- Holds a small gear motor down in its saddle, and keeps it from sliding back from the wall that its shaft passes through.
- Datum: the motor's axis, at the wall's inner face.
- Motor: 12 wide, 10 high, 24 mm long. Two terminals, 8 mm apart at axis height, stand 2 mm out of its rear face and must stay free for soldering.
- The saddle guides its sides. Two posts with 1.9 mm pilot holes stand 9.5 mm to each side of the axis, 10.6 mm from the wall. Their tops lie 4.6 mm above the axis, the motor's top 5 mm.
- A lid lies 12 mm above the axis.
- The motor gives 0.05 N m through a band that pulls its shaft sideways and up with a few newtons.
- One a year, indoors.

The motor has to be held in two directions, down and forward, and one printed piece can do both. PETG, printed solid, is enough for a few newtons.

A bar of 26 x 12 x 3 mm lies across the motor, with two 2.6 mm holes 19 mm apart for 2.2 mm tapping screws. The motor stands 0.4 mm above the posts, so the bar bears on the motor first and the screws really clamp it.

From the bar, a tongue runs back and hooks down 3 mm behind the motor, with 0.25 mm of play. It is 5 mm wide, so it passes between the terminals, and ends 2 mm above the axis, clear of them in height too.

The bar's top comes to 8 mm above the axis, which leaves 4 mm under the lid for the screw heads. It is printed on its flat top, with the hook pointing up, so it needs no supports.

CAD program (CadQuery, mm):

```python
"""Motor clamp, as it is mounted: x across the motor, y back from the wall, z up.

The origin lies on the bar's underside, midway between its holes: 5 mm above the motor's axis and 10.6 mm behind the wall's inner face.
CLAMP_Y is the same place counted from the wall's outer face.
"""

import cadquery as cq

BOX_WALL = 2.4
MOTOR_L = 24
CLAMP_Y = 13
CLAMP_SPAN = 19
PLAY = 0.25

clamp = (
    cq.Workplane("XY")
    .rect(CLAMP_SPAN + 7, 12)
    .extrude(3)
    .edges("|Z")
    .fillet(2)
    .faces(">Z")
    .workplane(origin=(0, 0, 0))
    .pushPoints([(-CLAMP_SPAN / 2, 0), (CLAMP_SPAN / 2, 0)])
    .hole(2 * 1.3)
)

back = BOX_WALL + MOTOR_L + PLAY - CLAMP_Y  # a hook behind the motor, between its terminals
hook = (
    cq.Workplane("YZ")
    .polyline([(0, 0), (back, 0), (back, -3), (back + 3, -3), (back + 3, 3), (0, 3)])
    .close()
    .extrude(2.5, both=True)
)

result = clamp.union(hook)
```
